- Job: the vertical frame member at each rear edge of a bench desiccator cabinet. It holds two panes airtight. Distances are from the cabinet's side and rear outer faces.
- Panes: the side and back panes are 3 mm thick, with their mid-planes 4.5 mm inside those faces. Each edge wears a rubber U seal 6 mm wide and 11 mm deep, its heel 20 mm from the neighbouring outer face.
- Ends: 20 mm square corner blocks, 480 mm apart. Each has a leg 25 mm long, centred 10 mm from both faces, with crush ribs 17.08 mm across.
- Horizontal members hold the panes' other edges. Their channels must meet this part's without a gap.
- Shelves pushed home must stop 9 mm from the rear face.
- Load: 300 N on the shelves puts about 80 N down each post.
- -20 to +70 °C. No welding.
- 6,000 a year; other heights will follow without new tools.

Two panes at right angles need the same grip along the whole height, so one constant section does the job. I extrude it in aluminium 6063-T6, and another height is only another saw cut.

The core is a 20 mm square tube with 1.5 mm walls. Its 17 mm bore squeezes the corner's ribs by 0.08 mm, which centres it while adhesive sealant sets. The load hardly matters: 80 N / (20² - 17²) mm² = 0.7 MPa, even without the lips.

Two channels, 6 mm wide and 10 mm deep, run flush with the outer faces. Their lips are also 1.5 mm thick, since even walls extrude straighter. The front lip of the back pane's channel ends 9 mm from the rear face, so it stops the shelves as well.

The tube is cut square to land on the corner's shoulder. The lips are mitred at 45 degrees, because the horizontal members' lips need the same 10 mm at each corner. Saw cuts alone don't meet airtight, so the same sealant also shuts the mitres and the shoulders.

CAD program (build123d, mm):

```python
"""Rear post, lying along x with its middle at x = 0. y runs forward from the cabinet's rear outer face, and z inward from its side outer face."""

from functools import cache
from build123d import *

HEIGHT = 520
TUBE, LIP, EDGE_R = 20, 10, 0.5
WALL, CHANNEL = 1.5, 6
BORE = TUBE - 2 * WALL
SPAN_Z = HEIGHT - 2 * TUBE


@cache
def profile_section(channels):
    """The outer edge is the origin; the first channel opens along u, the second along v."""
    with BuildSketch() as section:
        Rectangle(TUBE, TUBE, align=Align.MIN)
        with Locations((TUBE, 0), (TUBE, WALL + CHANNEL)):
            Rectangle(LIP, WALL, align=Align.MIN)
        if channels == 2:
            with Locations((0, TUBE), (WALL + CHANNEL, TUBE)):
                Rectangle(WALL, LIP, align=Align.MIN)
        with Locations((WALL, WALL)):
            Rectangle(BORE, BORE, align=Align.MIN, mode=Mode.SUBTRACT)
        fillet(section.vertices(), EDGE_R)
    return section.sketch


length = SPAN_Z
channels = 2
holes = ()

with BuildPart() as member:
    with BuildSketch(Plane.YZ):
        add(profile_section(channels))
    extrude(amount=length / 2, both=True)
    for plane in (Plane.XY, Plane.XZ)[:channels]:
        with BuildSketch(plane):
            Polygon((length / 2, TUBE), (length / 2, TUBE + LIP), (length / 2 - LIP, TUBE + LIP), align=None)
            mirror(about=Plane.YZ)
        extrude(amount=TUBE, both=True, mode=Mode.SUBTRACT)
    for mouth, way, d, *sink in holes:
        with Locations(Plane(mouth, z_dir=-Vector(way))):
            if sink:
                CounterSinkHole(d / 2, sink[0] / 2, WALL, counter_sink_angle=90)
            else:
                Hole(d / 2, WALL)

result = member.part
```
